A walking robot's foot rolls sideways on an axis that runs fore and aft above its sole. This piece ties a disc on that axis to the sole, at the front of the left foot and the back of the right.

Datum: the disc's outer face and its centre.
- Disc: 17 mm across, with four 2 mm screws on a 12.5 mm circle at 45 degrees, and two 1.5 mm pins above and below the centre. On the left foot a centre screw's 5.6 mm head stands proud; on the right foot a pivot screw's 7 mm head lies 0.5 mm below the disc's face.
- Sole: its seats lie 20.5 mm below the axis. Its two 2 mm screws are 6.5 mm out from the disc's face, one 8 mm towards the other foot, the other 36 mm away from it.
- The sole's side wall stands 15.4 mm from the axis on the side of the other foot.
- Load: 1.37 N m at ankle stall, and the robot's 19 N when it stands on one leg.
- Smooth floors, many falls.
- 2,000 a year.

The disc's face is upright and the sole's seats are level, so this is an angle with a single bend. I make it from 1.2 mm 5052-H32, laser cut and folded. A fall may bend it, but it won't shatter.

The foot strip follows the sole's screws. It runs 15 mm to one side of the axis, just inside the side wall, and 44 mm to the other. It is 10 mm deep, which leaves 2.4 mm of metal outside each 2.2 mm hole. With the screws 44 mm apart, ankle stall loads each with 1.37 / 0.044 = 31 N.

The upright rises 9 mm above the axis to surround the disc. Then it slopes down to the long end, where a full-height plate would only add weight. It has a 7.4 mm hole that passes the head of either the centre screw or the pivot screw, four screw holes, and two 1.7 mm holes that set it square on the pins.

CAD program (CadQuery, mm):

```python
"""Foot angle B. The origin lies 20.5 below the disc's centre, level with the sole's seats; y = 0 is the disc's face, z points up, and the long end points to -x."""

from math import cos, radians
import cadquery as cq

CLEAR = 2.2
CENTRE_HOLE = 7.4
SHEET, BEND_R = 1.2, 1.2
BEND = BEND_R + SHEET
HORN_PCD = 12.5
PIN_HOLE = 1.7
ANKLE_Z = 26.5
YOKE_R = 9
ANGLE_IN, ANGLE_OUT, ANGLE_FOOT, ANGLE_SHOULDER, ANGLE_Z = 15, 44, 10, 6.5, 6
ANGLE_SCREW_X, ANGLE_SCREWS = 6.5, (-8, 36)


def horn_face(plane, spin=0):
    """The holes of a bracket on a horn that is turned by spin."""
    return (
        plane.circle(CENTRE_HOLE / 2)
        .polarArray(HORN_PCD / 2, 45 + spin, 360, 4)
        .circle(CLEAR / 2)
        .polarArray(HORN_PCD / 2, 90 + spin, 360, 2)
        .circle(PIN_HOLE / 2)
    )


def bend(start, end, inner=BEND_R, outer=BEND):
    """The quarter round between the web and the sole."""
    c = cos(radians(45))
    return (
        cq.Workplane("YZ", origin=(start, 0, 0))
        .moveTo(0, outer)
        .threePointArc((outer - outer * c, outer - outer * c), (outer, 0))
        .lineTo(outer, outer - inner)
        .threePointArc((outer - inner * c, outer - inner * c), (outer - inner, outer))
        .close()
        .extrude(end - start)
    )


hand = -1

rise, inner, outer = ANKLE_Z - ANGLE_Z, -hand * ANGLE_IN, hand * ANGLE_OUT
top = rise + YOKE_R

sole = (
    cq.Workplane("XY")
    .polyline([(inner, BEND), (outer, BEND), (outer, ANGLE_FOOT), (inner, ANGLE_FOOT)])
    .close()
    .extrude(SHEET)
    .edges("|Z and >Y")
    .fillet(2)
)
screws = (
    cq.Workplane("XY")
    .pushPoints([(hand * x, ANGLE_SCREW_X) for x in ANGLE_SCREWS])
    .circle(CLEAR / 2)
    .extrude(SHEET)
)
sole = sole.cut(screws)

corners = [
    (outer, ANGLE_SHOULDER, 3),
    (hand * 5, top, YOKE_R),
    (-hand * 8.5, top, YOKE_R - 1.5),
    (inner, ANGLE_SHOULDER, 3),
]
web = (
    cq.Workplane("XZ")
    .polyline([(inner, BEND), (outer, BEND)] + [(x, z) for x, z, _ in corners])
    .close()
    .extrude(-SHEET)
)
for x, z, radius in corners:
    web = web.edges(cq.selectors.NearestToPointSelector((x, SHEET / 2, z))).fillet(radius)
web = web.cut(horn_face(cq.Workplane("XZ", origin=(0, 0, rise))).extrude(-SHEET))

result = web.union(bend(min(inner, outer), max(inner, outer))).union(sole)
```
